Behind a window of 82 × 108 mm in a vehicle's removable steel end cover, an isolator switch, a push button and a charging socket stand on a fixed panel, 26.5 mm behind the cover's inner face. This piece closes the gap round them, so that fingers and dropped things stay out of the power gear, and it must come away with the cover when that is drawn off level. From the isolator's axis, the window's centre is 26 mm below; the isolator needs a 30 mm circle and screw heads 24 mm either side, the button a 22 mm circle 23 to one side and 52 below, and the socket a 35 mm circle 17 to the other side and 52 below; 150 a year.

I make this a shallow collar welded to the back of the cover, so it leaves with the cover and needs no fastener of its own. It is 1.5 mm DC01 sheet, laser-cut with four rims bent up, and coated with the cover.

Outside it measures 90 × 116 mm, so its walls stand just behind the window's edge and can't be seen from the front. It is 24 mm deep, which leaves 2.5 mm to the fixed panel. The two never touch when the cover is put on.

The back has an opening of 74 × 100. That clears the socket's flange by 2.5 mm and the button's by 3, and still leaves an 8 mm border that overlaps the panel. The rims stop 3 mm short of each corner, so they bend freely and need no corner weld.

The part in CadQuery (millimetres):

```python
"""Rear well. A collar behind the end cover, round isolator, push button and charging socket.

The origin is the vehicle's centre at floor level; x points out through the cover, z up.
The cover's inner face lies at x = 698.5, the isolator's axis at y = 149, z = 200.
"""

import cadquery as cq

LENGTH = 1400
NOSE = LENGTH / 2
SKIN = 1.5
WELL_Y = (104, 194)
WELL_Z = (116, 232)
WELL_DEEP = 24
WELL_X = NOSE - WELL_DEEP

(y0, y1), (z0, z1), back, rim, edge = WELL_Y, WELL_Z, WELL_X - SKIN, NOSE - SKIN, 2 * SKIN


def block(x, ya, yb, za, zb, bends, r):
    """A block from x out to the rim; its back edges along bends are rounded."""
    return (
        cq.Workplane("XY", origin=(x, ya, za))
        .box(rim - x, yb - ya, zb - za, centered=False)
        .faces("<X")
        .edges(bends)
        .fillet(r)
    )


# Folded sheet with the two side walls
sides = block(back, y0, y1, z0 + edge, z1 - edge, "|Z", edge).cut(
    block(back + SKIN, y0 + SKIN, y1 - SKIN, z0 + edge, z1 - edge, "|Z", SKIN)
)

# Folded sheet with the floor and the roof
floor_and_roof = block(back, y0 + edge, y1 - edge, z0, z1, "|Y", edge).cut(
    block(back + SKIN, y0 + edge, y1 - edge, z0 + SKIN, z1 - SKIN, "|Y", SKIN)
)

# Opening in the back
window = (
    cq.Workplane("YZ", origin=(back, (y0 + y1) / 2, (z0 + z1) / 2))
    .rect(y1 - y0 - 16, z1 - z0 - 16)
    .extrude(SKIN)
    .edges("|X")
    .fillet(5)
)

result = sides.union(floor_and_roof).cut(window)
```
